- The last rib in the trunk of a large animated figure. Soft foam is glued over it and takes its shape from it.
- Datum: the widest line of the foam's hollow, on the middle plane.
- The hollow at this place has sixteen flat sides, with their corners on a slightly squared oval: 386 mm to each side, 284 mm up, 303 mm down. The rib has to lie against its inner face over the top and sides, and well round underneath.
- It is fixed for good to the rear of a level cross bar, 115 mm above the datum, whose ends reach 350 mm to each side.
- Load: 300 N pressing down on the back. Below the bar it carries foam only.
- The rib swings with the body, so it should be light.
- We build 20 figures a year.

A rib that follows an oval can be cut from plate or bent from tube. Plate of this size wastes most of its sheet and gives the foam a sharp edge, so I bend a 16 × 1.5 mm tube.

The path is fourteen straight lengths with thirteen bends, all of 100 mm radius, so one bending die makes the whole rib. It runs 7 mm inside the hollow's outline, which puts the tube's outer side against the foam.

Pressed down at the top, the rib spans 700 mm between the bar's ends. Even reckoned as a straight beam, 300 × 0.7 / 4 = 52.5 N·m gives 231 MPa. That would use up S235, so the tube is S355. The arch should do better.

The ring is left open at the bottom, with its ends 148 mm either side of the middle, as only foam hangs there.

CAD program (CadQuery, mm):

```python
"""Rump rib."""

import math
import cadquery as cq

RIM_Z = 1120
WIDE, TOP, LOW = 386, 1404, 817
RIB_D, RIB_WALL, RIB_BEND = 16, 1.5, 100
RIB_DROP = 3         # sixteenths of a round by which the rib reaches below the hollow's widest line


def oval(angle, wide, above, below, n):
    """A point of a section: across, up."""
    c, s = math.cos(math.radians(angle)), math.sin(math.radians(angle))
    full = (abs(c) ** n + abs(s) ** n) ** (-1 / n)
    return full * wide * c, full * (above if s > 0 else below) * s


def bends(points, radius):
    """For each inner corner of a path: where its bend begins, its middle, where it ends."""
    for a, b, c in zip(points, points[1:], points[2:]):
        back, on = (a - b).normalized(), (c - b).normalized()
        half = back.getAngle(on) / 2
        reach = radius / math.tan(half)
        yield b + back * reach, b + (back + on).normalized() * (radius * (1 / math.sin(half) - 1)), b + on * reach


def hoop_path(drop):
    """A rib lies against the foam's inner face, open below so that it goes over what it surrounds."""
    inset = RIB_D / 2 - 1
    ring = [oval(j * 22.5, WIDE - inset, TOP - RIM_Z - inset, RIM_Z - LOW - inset, 2.2) for j in range(-drop, 9 + drop)]
    return [cq.Vector(round(a, 1), round(b, 1)) for a, b in ring]


points = hoop_path(RIB_DROP)
start, end = points[0], points[-1]
way = points[1] - start

path = cq.Workplane("XZ").moveTo(start.x, start.y)
for begin, middle, finish in bends(points, RIB_BEND):
    path = path.lineTo(begin.x, begin.y).threePointArc((middle.x, middle.y), (finish.x, finish.y))
path = path.lineTo(end.x, end.y).wire()

result = (
    cq.Workplane(cq.Plane(origin=(start.x, 0, start.y), xDir=(0, 1, 0), normal=(way.x, 0, way.y)))
    .circle(RIB_D / 2)
    .circle(RIB_D / 2 - RIB_WALL)
    .sweep(path)
)
```
